Design the cover that closes the underside of a micro servo and holds its circuit board. Heights are from the underside, x from the centre toward the motor. At 3.9 mm it meets a case of 20 × 8.2 mm with 0.8 mm corners, which has four round holes, 0.9 mm wide and 2.7 deep, 18 × 6.2 mm apart. The board is 10.4 × 6.4 × 0.4 mm, centred at x = -2.7 with its underside at 1.85; fingers on the case keep it down. A 6 mm motor at x = 6.4 reaches down to 0.65. Three 0.6 mm cores leave side by side at the end away from the motor, resting at 2.25, and a 2 mm wide tongue on the case comes down on them to 2.75. Indoor use, 200,000 a year.

The cover must locate a board without screws and add little mass, so it is a PA6 moulding with a 0.6 mm floor and walls, parted on the seam.

Two stepped ribs on each long side carry the board at 1.85 mm. These ribs, two more at the lead's end and a stop before the motor leave 0.1 mm of play all round. Sloping lead-ins let the board drop in from above.

The floor ends 0.05 mm below the motor, and the end wall is relieved to a 6.1 mm round beside it. A notch 2.2 mm wide goes down to 2.25 mm, so that the tongue squeezes the 0.6 mm cores by 0.1 mm and the solder joints don't take a pull on the lead.

Four hexagon pegs, 1.0 mm over corners and 1.5 long, crush into the 0.9 mm holes. Their ends are chamfered to start them.

The part in build123d (millimetres):

```python
"""Bottom cover. Origin on the underside."""

import math
from collections import namedtuple
from build123d import *

BODY_L = 20
BODY_W = 8.2
LOWER_SEAM = 3.9
CORNER_R, EDGE_R, FOOT_R, ROOT_R = 0.8, 0.3, 0.4, 0.2
WALL, RIB = 0.6, 0.6
DRAFT = 0.5
FEATURE_DRAFT = 1
PEG_INSET, PEG_HOLE_D, PEG_CHAMFER = 1, 0.9, 0.15
LOWER_PEG_L = 1.5
POST_R = 0.85
PEG_GRID = (BODY_L - 2 * PEG_INSET, BODY_W - 2 * PEG_INSET, 2, 2)
CRUSH = 0.1
MOTOR_D = 6
MOTOR_ROOM = 0.1
Mesh = namedtuple("Mesh", "module centres teeth shifts tips backlash")
MESHES = (
    Mesh(0.2, 3.8, (9, 29), (0.2, -0.2), (2.25, 6.1), 0.03),
    Mesh(0.2, 4.2, (10, 32), (0.2, -0.2), (2.45, 6.7), 0.03),
    Mesh(0.2, 4.2, (10, 32), (0.2, -0.2), (2.45, 6.7), 0.02),
    Mesh(0.25, 4.2, (9, 25), (0.1, -0.3), (2.75, 6.55), 0.02),
    Mesh(0.3, 4.3, (8, 20), (0.4, -0.05), (3.15, 6.65), 0.02),
)
OUTPUT_X = -(BODY_L - BODY_W) / 2
PIN_A_X = OUTPUT_X + MESHES[4].centres
PIN_B_X = PIN_A_X + MESHES[3].centres
MOTOR_X = PIN_B_X + MESHES[0].centres
BOARD_L = 10.4
BOARD_W = 6.4
BOARD_T = 0.4
BOARD_X, BOARD_Z = -2.7, 1.85
BOARD_TOP = BOARD_Z + BOARD_T
BOARD_PLAY, NEST_LEAD_IN, NEST_RISE = 0.1, 0.25, 0.6  # all round it, in the nest of ribs in the bottom cover
LEDGE_XS, LEDGE_Y, END_RIB_Y = (-6.5, 1.2), 2.75, 1.7
END_STOP_W = 1.2  # between the board and the motor
NOTCH_W = 2.2
UP = (Align.CENTER, Align.CENTER, Align.MIN)


def lean(height, angle=DRAFT):
    return height * math.tan(math.radians(angle))


def case_outline(z):
    with BuildSketch(Plane.XY.offset(z)) as outline:
        RectangleRounded(BODY_L, BODY_W, CORNER_R)
    return outline.sketch


def tier_room(z, depth):
    """The inside of a case tier from its seam at z, up or down by depth, with a post for a peg in each corner."""
    seam = Plane(origin=(0, 0, z), z_dir=(0, 0, math.copysign(1, depth)))
    with BuildPart() as room:
        with BuildSketch(Plane.XY.offset(z)) as outline:
            Rectangle(BODY_L - 2 * WALL, BODY_W - 2 * WALL)
            with GridLocations(*PEG_GRID):
                Circle(POST_R, mode=Mode.SUBTRACT)
            fillet(outline.vertices(), EDGE_R)
        extrude(amount=abs(depth), dir=seam.z_dir)
        draft([face for face in room.faces() if abs(face.normal_at().Z) < 0.5], seam, DRAFT)
    return room.part


def pegs(z, length):
    """A hexagon peg in each corner, standing up or down from the seam at z by length."""
    with BuildPart() as peg:
        with BuildSketch():
            RegularPolygon((PEG_HOLE_D + CRUSH) / 2, 6)
        extrude(amount=abs(length))
        chamfer(peg.edges().group_by(Axis.Z)[-1], PEG_CHAMFER)
    with BuildPart() as corners:
        with Locations(Plane(origin=(0, 0, z), x_dir=(1, 0, 0), z_dir=(0, 0, length))), GridLocations(*PEG_GRID):
            add(peg.part)
    return corners.part


def nest_rib(face, back, ledge=None):
    """The outline of a rib that locates the board: its face at the board's edge, a lead-in above it, and on the long sides a ledge under it."""
    way, top = math.copysign(1, back - face), BOARD_TOP + NEST_RISE
    foot = [(ledge + way * lean(BOARD_Z - WALL, FEATURE_DRAFT), BOARD_Z), (ledge, WALL)] if ledge else [(face - way * lean(BOARD_Z - WALL, FEATURE_DRAFT), WALL)]
    return [(back, WALL), (back - way * lean(top - WALL, FEATURE_DRAFT), top), (face + way * NEST_LEAD_IN, top), (face + way * lean(BOARD_T), BOARD_TOP), (face, BOARD_Z), *foot]


side, near, far = BOARD_W / 2 + BOARD_PLAY, BOARD_X - BOARD_L / 2 - BOARD_PLAY, BOARD_X + BOARD_L / 2 + BOARD_PLAY
with BuildPart() as cover:
    extrude(case_outline(LOWER_SEAM), -LOWER_SEAM, taper=DRAFT)
    fillet(cover.edges().group_by(Axis.Z)[0], FOOT_R)
    add(tier_room(LOWER_SEAM, WALL - LOWER_SEAM), mode=Mode.SUBTRACT)
    fillet(cover.edges().filter_by_position(Axis.Z, WALL - 0.01, WALL + 0.01), ROOT_R)
    # The board's nest: two stepped ribs on each long side, two ribs at the lead's end, and a stop before the motor
    with BuildSketch(*[Plane.YZ.offset(x) for x in LEDGE_XS]):
        Polygon(*nest_rib(side, (BODY_W - WALL) / 2, LEDGE_Y), align=None)
        mirror(about=Plane.YZ)
    extrude(amount=RIB / 2, both=True)
    with BuildSketch(*[Plane.XZ.offset(way * END_RIB_Y) for way in (-1, 1)]):
        Polygon(*nest_rib(near, -(BODY_L - WALL) / 2), align=None)
    extrude(amount=RIB / 2, both=True)
    with BuildSketch(Plane.XZ):
        Polygon(*nest_rib(far, far + RIB), align=None)
    extrude(amount=END_STOP_W / 2, both=True)
    with BuildSketch(Plane.XY.offset(LOWER_SEAM)):
        with Locations((-BODY_L / 2, 0)):
            Rectangle(4 * WALL, NOTCH_W)
    extrude(amount=BOARD_TOP - LOWER_SEAM, taper=FEATURE_DRAFT, mode=Mode.SUBTRACT)
    with Locations((MOTOR_X, 0, WALL)):  # the end wall is relieved beside the motor
        depth = LOWER_SEAM - WALL
        Cone((MOTOR_D + MOTOR_ROOM) / 2, (MOTOR_D + MOTOR_ROOM) / 2 + lean(depth), depth, align=UP, mode=Mode.SUBTRACT)
    add(pegs(LOWER_SEAM, LOWER_PEG_L))

result = cover.part
```
